- Passes a press screw's thrust from load cell to drive case, and supports the screw's rear shaft. Positions run rearward from its front face.
- Load cell: its 22 mm hub bears on the front face; an overload ring, 34 to 37 mm, stands only 0.03 mm off it. The cell has an M18 x 1 thread from 2 to 10 and a 13.96 mm pilot from there to 14.5. It must not unscrew.
- Shaft: 10 mm, in a needle bearing 14 x 10 mm from 15 and a seal 14 x 3 mm from 25. A belt pulls on it behind, with 214 N at the peak.
- Body: 50 H7 bore round it, ending at 20.
- Drive case: face at 20, seat 24 mm across and 8.3 deep, four M4 screws on a 39 mm circle at the quarters, reaching 4.4 mm in.
- Jam load: 5,280 N either way.
- 300 a year; dust and oil outside.

Cell, shaft and body must share one axis, so outside, spigot and bore are turned in one chucking, from C45. The block is blackened.

- **One honed bore, 13.98 mm:** it takes the cell's pilot, then needle bearing and seal, which keeps cell and shaft in line.
- **Outside, 49.98 x 20 mm:** it centres the whole string in the body's bore.
- **Front face:** ground, because a gap of 0.03 mm is measured from it.
- **Thread, M18 x 1 for 9 mm:** with a relief behind it, so the cell screws up to its hub.
- **Radial hole, 5 mm from the front:** an M4 set screw here locks the cell's thread. Its outer 8 mm is opened to 4.5 mm, so a short screw will do.
- **Rear spigot, 23.98 x 8 mm:** it centres the drive case and houses the seal.
- **Four M4 threads, 6 mm deep:** in a pull each carries 5,280 / 4 = 1,320 N, or 150 MPa on 8.78 mm².

CAD program (CadQuery, mm):

```python
"""Thrust block. One bore takes the load cell's pilot and the needle bearing."""

import math
import cadquery as cq

STROKE = 150
REAR_OVERTRAVEL = 2
FRONT_OVERTRAVEL = 4
SLIP = 0.02
LIGHT_PRESS = 0.02
RELIEF = 0.4
PITCH = {2.5: 0.45, 3: 0.5, 4: 0.7, 5: 0.8, 6: 1}
CLEAR = {2.5: 2.9, 3: 3.4, 4: 4.5, 5: 5.5, 8: 9}
SET_SCREW = 4
FLANGE_T = 10
BODY_L = 380
BORE = 50
BODY_Y = FLANGE_T
CASE_Y = BODY_Y + BODY_L
PILOT_L = 12
SLEEVE_L = 85
SLEEVE_Y = -PILOT_L
FRONT_STOP_Y = SLEEVE_Y + SLEEVE_L
FRONT_STOP_T = 5
HOLDER_L = 59
HOLDER_Y = FRONT_STOP_Y + FRONT_STOP_T + STROKE + FRONT_OVERTRAVEL
NUT_FLANGE_T = 10
NUT_FLANGE_Y = HOLDER_Y + HOLDER_L
REAR_STOP_Y, REAR_STOP_T = NUT_FLANGE_Y + NUT_FLANGE_T, 8
HOUSING_Y = REAR_STOP_Y + REAR_STOP_T + REAR_OVERTRAVEL
HOUSING_L = 33
CELL_Y = HOUSING_Y + HOUSING_L
CELL_L = 26
CELL_THREAD = 18
CELL_THREAD_L = 10
CELL_RELIEF_L = 2
BLOCK_Y = CELL_Y + CELL_L
BLOCK_L, BLOCK_SPIGOT_D, BLOCK_SPIGOT_L, BLOCK_PCD, BLOCK_LOCK = CASE_Y - BLOCK_Y, 24, 8, 39, 5
BLOCK_TAP, BLOCK_LOCK_SUNK, BLOCK_THREAD_L = 6, 8, CELL_THREAD_L - 1
NEEDLE_D = 14
NEEDLE_SEAT = NEEDLE_D - LIGHT_PRESS


def on_circle(d, angles):
    return [(d / 2 * math.cos(math.radians(a)), d / 2 * math.sin(math.radians(a))) for a in angles]


QUARTERS = (0, 90, 180, 270)
BLOCK_SCREWS = on_circle(BLOCK_PCD, QUARTERS)


def tapped(d, depth):
    """What the drill and tap take out below y = 0."""
    core = d - PITCH[d]
    core_depth = depth + 3 * PITCH[d]
    return (
        cq.Workplane("XY")
        .polyline([
            (0, 0),
            (d / 2, 0),
            (d / 2, -depth),
            (core / 2, -depth),
            (core / 2, -core_depth),
            (0, -core_depth - 0.3 * core),
        ])
        .close()
        .revolve(360, (0, 0), (0, 1))
    )


end = BLOCK_L + BLOCK_SPIGOT_L
edge = 0.4
seat_edge = 0.3
relief_edge = 0.1
outer_r = (BORE - SLIP) / 2
spigot_r = (BLOCK_SPIGOT_D - SLIP) / 2
seat_r = NEEDLE_SEAT / 2
thread_r = CELL_THREAD / 2
relief_r = (CELL_THREAD + RELIEF) / 2
relief_end = BLOCK_THREAD_L + CELL_RELIEF_L

# Half section of the turned piece
block = (
    cq.Workplane("XY")
    .polyline([
        (outer_r - edge, 0),
        (outer_r, edge),
        (outer_r, BLOCK_L - edge),
        (outer_r - edge, BLOCK_L),
        (spigot_r, BLOCK_L),
        (spigot_r, end - edge),
        (spigot_r - edge, end),
        (seat_r + seat_edge, end),
        (seat_r, end - seat_edge),
        (seat_r, relief_end + seat_edge),
        (seat_r + seat_edge, relief_end),
        (relief_r, relief_end),
        (relief_r, BLOCK_THREAD_L),
        (thread_r + relief_edge, BLOCK_THREAD_L),
        (thread_r, BLOCK_THREAD_L - relief_edge),
        (thread_r, edge),
        (thread_r + edge, 0),
    ])
    .close()
    .revolve(360, (0, 0), (0, 1))
)

for x, z in BLOCK_SCREWS:
    block = block.cut(tapped(4, BLOCK_TAP).translate((x, BLOCK_L, z)))

# Set screw, sunk from the top and open to the thread
lock = (
    cq.Workplane("XY", origin=(0, BLOCK_LOCK, BORE / 2))
    .circle(CLEAR[SET_SCREW] / 2)
    .extrude(-BLOCK_LOCK_SUNK)
    .union(
        cq.Workplane("XY", origin=(0, BLOCK_LOCK, BORE / 2))
        .circle(SET_SCREW / 2)
        .extrude(-BORE / 2)
    )
)
block = block.cut(lock)

result = block
```
